- Fixed end for a levelling rod, held in the resin cheek of a robot arm's turret; also the shoulder's end stop.
- Datum: its own axis, 22 mm from the shoulder axis. z 0 lies 0.2 mm outside the rod; outward positive.
- Rod: 2 mm thick, centred at z −1.2. It turns on a steel sleeve of Ø3.98 that reaches on to z 3.3 and has an M2.5 thread in its end.
- Upper arm's wall, moving: an arc slot 8 mm wide, from z 0.5 to 3.3. The wall must not rub.
- Cheek: z 3.8 to 8.8. An M2.5 × 6 screw comes from outside, its head seated at z 5.3. The shoulder bearing's seat is close by, so stay within Ø18.
- Loads with a motor stalled on a stop: 194 N from the rod, or 223 N from the slot's end.
- Yearly need: 300.

The rod pulls outside the cheek, so the piece is a post that tries to tip out of soft resin. A flange answers that: 16 mm across and 1.5 mm thick, bonded into a seat in the cheek. At its back the tipping moment is 194 × 6.5 = 1,260 N mm, or about 3 MPa on the resin. The flange ends level with the cheek's inner face, clear of the moving wall.

The post is 7 mm across, 0.5 mm a side in the slot. At its root it sees 194 × 5.0 / 33 = 29 MPa, easy for aluminium 6061-T6. All of it is round and is turned in one set-up, so post, flange and bore run true.

A 4 mm bore, 3.3 mm deep, takes the sleeve down to a firm floor, which fixes the rod's side play. Through the 2 mm web behind it, a 2.7 mm hole passes the screw that draws the sleeve in.

The model, in FreeCAD:

```python
"""Rod anchor. The lower rod's fixed post, and J2's stop. Its tip is on z = 0."""

import FreeCAD as App
import Part
from FreeCAD import Vector

GAP = 0.5  # between links
UPPER_HALF = 29.5
CHEEK_IN = UPPER_HALF + GAP
ROD_T = 2
PIN_D = 4
END_PLAY = 0.2
PIN_L = ROD_T + 2 * END_PLAY
CRANK_Y = 15.8
CRANK_T = 3
POST_D = 7
POST_L = 5
LOWER_PIN_Y = CRANK_Y + CRANK_T + POST_L
SLEEVE_L = 5.7
ROD_SCREW_Y = 31.5
ANCHOR_D = 16
ANCHOR_HOLE_D = 2.7
ANCHOR_Y = LOWER_PIN_Y + PIN_L


def boss(d, root, tip, lead=0):
    """A post from root down to tip, or up to it, with a lead chamfer at a low tip."""
    low, high = min(root, tip), max(root, tip)
    post = Part.makeCylinder(d / 2, high - low - lead, Vector(0, 0, low + lead))
    if lead:
        post = post.fuse(Part.makeCone(d / 2 - lead, d / 2, lead, Vector(0, 0, low)))
    return post


def bore(d, mouth, floor, lead=0):
    """The tool for a hole from mouth up to floor, with a lead chamfer at the mouth."""
    hole = Part.makeCylinder(d / 2, floor - mouth, Vector(0, 0, mouth))
    if lead:
        hole = hole.fuse(Part.makeCone(d / 2 + lead, d / 2, lead, Vector(0, 0, mouth)))
    return hole


flange, top = CHEEK_IN - ANCHOR_Y, ROD_SCREW_Y - ANCHOR_Y
anchor = boss(POST_D, flange, 0, lead=0.2)
anchor = anchor.fuse(boss(ANCHOR_D, flange, top))
anchor = anchor.cut(bore(PIN_D, 0, SLEEVE_L - PIN_L, lead=0.3))
anchor = anchor.cut(bore(ANCHOR_HOLE_D, 0, top))

result = anchor.removeSplitter()
Part.show(result)
```
